To find a robot axis' zero, a probe presses a sprung pin into a notch on the next link. This part holds pin and spring and takes the probe.

- Six in each robot, 3,600 a year.
- Datum: the machined seat it is screwed onto; positive outward. The seat has an M10 thread, in one place only 8 mm deep and open behind.
- Pin: 4 mm, sliding 3.5 mm inward. One retaining clip, 7 mm across, is at 16 mm; another stops the pin from rising, with its upper face at −13 mm.
- Spring: 6 mm outside, 15 mm long when fitted, under the upper clip.
- The probe, or a cap, screws onto an M14 × 1 thread. It needs 11 mm of thread, ending at 22 mm.
- Tightened with an ordinary spanner.
- It must not rust, since the pin has to slide freely for years.

A thread at each end and a stepped bore on one axis make this a turned part. It is made of 17-4 PH stainless, hardened to a yield of 1,000 MPa (H1025), which keeps the pin's bore from rusting and stands up to the spanner.

The nose is turned first, with its M14 × 1 thread, the 8 mm spring bore and the 4.1 mm pin hole. The bore stops 1 mm above the seat, which gives the spring its 15 mm and lets the 7 mm clip move. The shank follows from the other end. It is M10 and 13 mm long, so its end is the stop for the lower clip. A 7.8 mm relief under the head lets the seat pull up flat.

The joint of head and shank decides the steel. The spring bore is wider than the relief, and the ring left between them is only 1 mm high: 25 mm² in shear. In 303 stainless, which machines freely, it yields at about 2.7 kN. The M10 thread pulls that hard at some 5 N·m, and a hand on a spanner easily gives 20. A narrower bore would not be enough, since in 303 the relief's own neck yields at about 11 N·m. In 17-4 PH the plain bore can stay. At 20 N·m the thread pulls about 10 kN, which is 400 MPa in the ring; this steel bears some 575 in shear, so the ring yields at about 29 N·m. The fitting instruction sets 10 N·m, a light pull on the spanner. The steel resists rust at least as well as 303, but is slower to turn. It is bought as hardened bar, so no heat treatment follows the turning.

The head is 18 mm across and 9 mm high. Its lowest 2 mm stay round as the seating collar; above that a 16 mm hexagon is milled for the spanner. Between hexagon and thread a 12.4 mm neck gives the threading tool its run-out.

The part in FreeCAD (millimetres):

```python
"""Gauge cartridge."""

import math
import FreeCAD as App
import Part
from FreeCAD import Vector


def polar(r, degrees):
    return r * math.cos(math.radians(degrees)), r * math.sin(math.radians(degrees))


def outline(points):
    """A polygon."""
    return Part.Face(Part.makePolygon(points + points[:1]))


def spun(profile):
    """The profile (radius, height) revolved about the Z axis."""
    face = outline([Vector(r, 0, z) for r, z in profile])
    face.rotate(Vector(0, 0, 0), Vector(0, 0, 1), 37)
    return face.revolve(Vector(0, 0, 0), Vector(0, 0, 1), 360)


GAUGE_SHANK = 13


def hexagon(flats):
    return [polar(flats / math.sqrt(3), 60 * k) for k in range(6)]


SPRING_FLOOR = 1  # a ring of this height joins head and shank, so the steel is 17-4 PH, H1025
GAUGE_FLATS = 16
GAUGE_HEXAGON = (2, 9)
PROBE_NOSE = (11, 22)
GAUGE_PROFILE = [(2.05, -GAUGE_SHANK), (4, -GAUGE_SHANK), (5, 1 - GAUGE_SHANK), (5, -2.5), (3.9, -2.5), (3.9, 0), (9, 0), (9, GAUGE_HEXAGON[1]),
                 (6.2, GAUGE_HEXAGON[1]), (6.2, PROBE_NOSE[0]), (7, PROBE_NOSE[0]), (7, PROBE_NOSE[1] - 1), (6, PROBE_NOSE[1]),
                 (4, PROBE_NOSE[1]), (4, SPRING_FLOOR), (2.05, SPRING_FLOOR)]

gauge = spun(GAUGE_PROFILE)
flats = outline([Vector(x, y, GAUGE_HEXAGON[0]) for x, y in hexagon(GAUGE_FLATS)])
flats = flats.extrude(Vector(0, 0, GAUGE_HEXAGON[1]))
ring = Part.makeCylinder(GAUGE_FLATS, GAUGE_HEXAGON[1], Vector(0, 0, GAUGE_HEXAGON[0])).cut(flats)
gauge = gauge.cut(ring).removeSplitter()

result = gauge
Part.show(result)
```
